A lid hides the live connections of a mains meter until an electrician breaks its seal. Positions in mm: x from the centre, y back from the case seam, z up from the case's lower edge.

- Closes on the base's rim at y 0, 125 wide; at most 126 overall.
- Fits under a nose whose underside is at z 24.25 and whose face is at y -26. It must open until it lies on that face.
- Hinge: 1.5 spring pins on the axis y -21, z 26.3, pushed outwards through the nose. They must not be reachable from outside. Pockets in the nose's sides start at x ±59, from y -23.3 to -10.7, up to z 32.
- Clears a deck at y -5 and a lug 5 wide, up to y -7.5 and z 10.8.
- Sprung fingers at x ±59.45, tips at y -10.3, have 45° corners at x ±59.3, z 14 to hold it shut.
- A 1 mm sealing wire enters in front of the lug, between z 2.3 and 9.3.
- Signal wires leave downwards at x 55.8.
- Hand pull 50 N, shared by both hinges.
- 50,000 a year.

The nose overhangs the lid, so a hinge at the lid's own edge would jam under it. Two goosenecks reach up into the nose's side pockets and down again to the pins, which lets the lid swing right over.

It is moulded in PC-ABS V0 with 2 mm walls; side slides form the necks. The arch of each neck is 3.2 mm high and 2.8 wide at its worst section. Half of the 50 N, pulling straight down 4.7 mm away, gives about 24 MPa there; a slanting pull gives about 34. The eyes are drilled afterwards from the inner side and stay blind, so the pins don't show.

An arched recess brings the wall close to the lug, and a 2 x 7 mm slot in it takes the sealing wire. Beads with 45° faces meet the fingers. A rib 1.4 mm thick and 100 long stiffens the open upper edge. Two notches in the lower edge clear the lug and the signal wires. Grips stand out 0.5 mm a side, which uses up the 126 mm.

The model, in CadQuery:

```python
"""Terminal cover."""

import math

import cadquery as cq

WIDTH = 125
HEIGHT = 86
WALL, DRAFT, EDGE, GAP = 2, 0.6, 1.4, 0.3
HALF = WIDTH / 2
MID = HEIGHT / 2
NOSE_Y, NOSE_HEIGHT = -26, 37.5  # DIN 43880: at most 45 high, centred on the rail
NOSE_LOW = MID - NOSE_HEIGHT / 2
CHIN_Y = -15.5
SKIRT_Y = -11
NECK_BACK_Y, NECK_TOP, NECK_LEG, NECK_X, NECK_ROOT = -11, 31.7, 4, 59.3, 5
PIVOT_Y = -21
PIVOT_Z = 26.3
PIN_D = 1.5
EYE_DEPTH = 2
ARCH_R, ARCH_Z, ARCH_Y, SEAL_SLOT, SEAL_Z = 16, -4.2, -9.8, (2, 7), 5.8
GRIP, GRIP_Z = (0.5, 5, 10.5), 8
SPINE, SPINE_Z, SPINE_Y = (100, 1.4), 22.5, -6
BEAD_AT, BEAD_Y, BEAD_DEPTH = (59.3, 14), -8.5, 1.5
LUG_W = 5
PULSE_AT = (55.8, 20.5)  # the pulse output's terminal, IEC 62053-31


def both(*spots):
    """Each (x, z) and its mirror image."""
    return [(s * x, z) for x, z in spots for s in (-1, 1)]


def pad(spots, size, y0, y1, draft=DRAFT):
    """Pads or pockets at (x, z) spots that narrow from y0 to y1; size is a diameter or (wide, high)."""
    way = 1 if y1 < y0 else -1
    plane = cq.Plane(origin=(0, y0, 0), xDir=(way, 0, 0), normal=(0, -way, 0))
    pads = cq.Workplane(plane).pushPoints([(way * x, z) for x, z in spots])
    pads = pads.rect(*size) if isinstance(size, tuple) else pads.circle(size / 2)
    return pads.extrude(abs(y1 - y0), taper=draft)


def across(points, x0, x1):
    """An outline of (y, z) corners, drawn out from x0 to x1."""
    return cq.Workplane("YZ", origin=(x0, 0, 0)).polyline(points).close().extrude(x1 - x0)


def paired(part):
    """A feature of the right side with its mirror image."""
    return part.mirror("YZ", union=True)


def envelope(inset, y1):
    """The drafted block of the case from the seam to y1."""
    return pad([(0, MID)], (WIDTH - 2 * inset, HEIGHT - 2 * inset), 0, y1)


def skirt_room(inset, top=NOSE_LOW - GAP):
    """The terminal cover's body up to top, less inset all round."""
    lean = (CHIN_Y - SKIRT_Y) / (NOSE_LOW - GAP)
    return envelope(inset, NOSE_Y).intersect(
        across([(0, 0), (SKIRT_Y + inset, 0), (SKIRT_Y + inset + lean * top, top), (0, top)], -HALF, HALF)
    )


def neck_side():
    """What lies outside the drafted inner face of the right gooseneck."""
    return pad([(NECK_X + 20, NOSE_LOW)], (40, 40), 0, NOSE_Y)


def eye():
    """The blind hole in the right gooseneck, with the drill's point."""
    r = PIN_D / 2
    return (
        cq.Workplane("XY", origin=(NECK_X, PIVOT_Y, PIVOT_Z))
        .polyline([(0, 0), (EYE_DEPTH + r * math.tan(math.radians(31)), 0), (EYE_DEPTH, r), (0, r)])
        .close()
        .revolve(360, (0, 0, 0), (1, 0, 0))
    )


top, front, inner = NOSE_LOW - GAP, PIVOT_Y - NECK_LEG / 2, PIVOT_Y + NECK_LEG / 2
tip, throat = PIVOT_Z - NECK_LEG / 2, NECK_TOP - 3
neck = (
    cq.Workplane("YZ", origin=(NECK_X, 0, 0))
    .moveTo(NECK_BACK_Y, top)
    .lineTo(NECK_BACK_Y, NECK_TOP - 4)
    .tangentArcPoint((-4, 4))
    .lineTo(front + 2, NECK_TOP)
    .tangentArcPoint((-2, -2))
    .lineTo(front, tip + 1.9)
    .tangentArcPoint((1.9, -1.9))
    .lineTo(inner - 1.9, tip)
    .tangentArcPoint((1.9, 1.9))
    .lineTo(inner, throat - 1.6)
    .tangentArcPoint((1.6, 1.6))
    .lineTo(CHIN_Y - 1.6, throat)
    .tangentArcPoint((1.6, -1.6))
    .lineTo(CHIN_Y, top)
    .close()
    .extrude(HALF - NECK_X)
)
# Its root runs on inside the cover's corner
root = across(
    [(NECK_BACK_Y, top), (CHIN_Y + 1, top), (CHIN_Y + 2.5, top - NECK_ROOT), (NECK_BACK_Y, top - NECK_ROOT)],
    NECK_X,
    HALF - 1,
)
neck = neck.union(root).intersect(envelope(0, NOSE_Y)).intersect(neck_side()).cut(eye())

bead = (
    cq.Workplane(cq.Plane(origin=(BEAD_AT[0], CHIN_Y + 3, BEAD_AT[1]), xDir=(-1, 0, 0), normal=(0, 1, 0)))
    .polyline([(0, 0), (0, 0.4), (-BEAD_DEPTH, BEAD_DEPTH + 1), (-BEAD_DEPTH, -BEAD_DEPTH)])
    .close()
    .extrude(BEAD_Y - (CHIN_Y + 3), taper=DRAFT)
)
bead_end = cq.Solid.extrudeLinear(bead.faces(">Y").val(), cq.Vector(0.6 * WALL, 0.8 * WALL, 0))
bead = bead.union(cq.Workplane(obj=bead_end))

cover = (
    skirt_room(0)
    .edges()
    .filter(lambda e: e.Center().y < -1 and e.Center().z < top - 1)
    .fillet(EDGE)
    .cut(skirt_room(WALL, NOSE_LOW))
    .union(paired(neck))
)
# Arched recess with the slot for the sealing wire
seal_slot = (
    cq.Workplane("XZ", origin=(0, ARCH_Y + WALL, SEAL_Z))
    .slot2D(SEAL_SLOT[1], SEAL_SLOT[0], 90)
    .extrude(WALL)
)
cover = (
    cover.union(pad([(0, ARCH_Z)], 2 * (ARCH_R + 0.5), ARCH_Y + WALL, CHIN_Y, -20).intersect(skirt_room(WALL / 2)))
    .cut(pad([(0, ARCH_Z)], 2 * (ARCH_R - 1), ARCH_Y, CHIN_Y, -20))
    .cut(seal_slot)
    .cut(pad([(0, SEAL_Z - 1.5)], (SEAL_SLOT[0], SEAL_SLOT[1] - 3), ARCH_Y, ARCH_Y + WALL, 0))
)
# Grips
cover = cover.union(pad(both((HALF - GRIP[0], GRIP_Z)), (4 * GRIP[0], GRIP[2]), 0, -GRIP[1], 7))
# Stiffening rib, detent beads, and notches for the pulse wires and the sealing lug
cover = (
    cover.union(pad([(0, SPINE_Z)], SPINE, CHIN_Y + 1, SPINE_Y))
    .union(paired(bead))
    .cut(pad([(PULSE_AT[0], 1)], (6, 4), 0, -4.5))
    .cut(pad([(0, 1)], (LUG_W + 2 * GAP, 4), 0, ARCH_Y + WALL))
)

result = cover
```
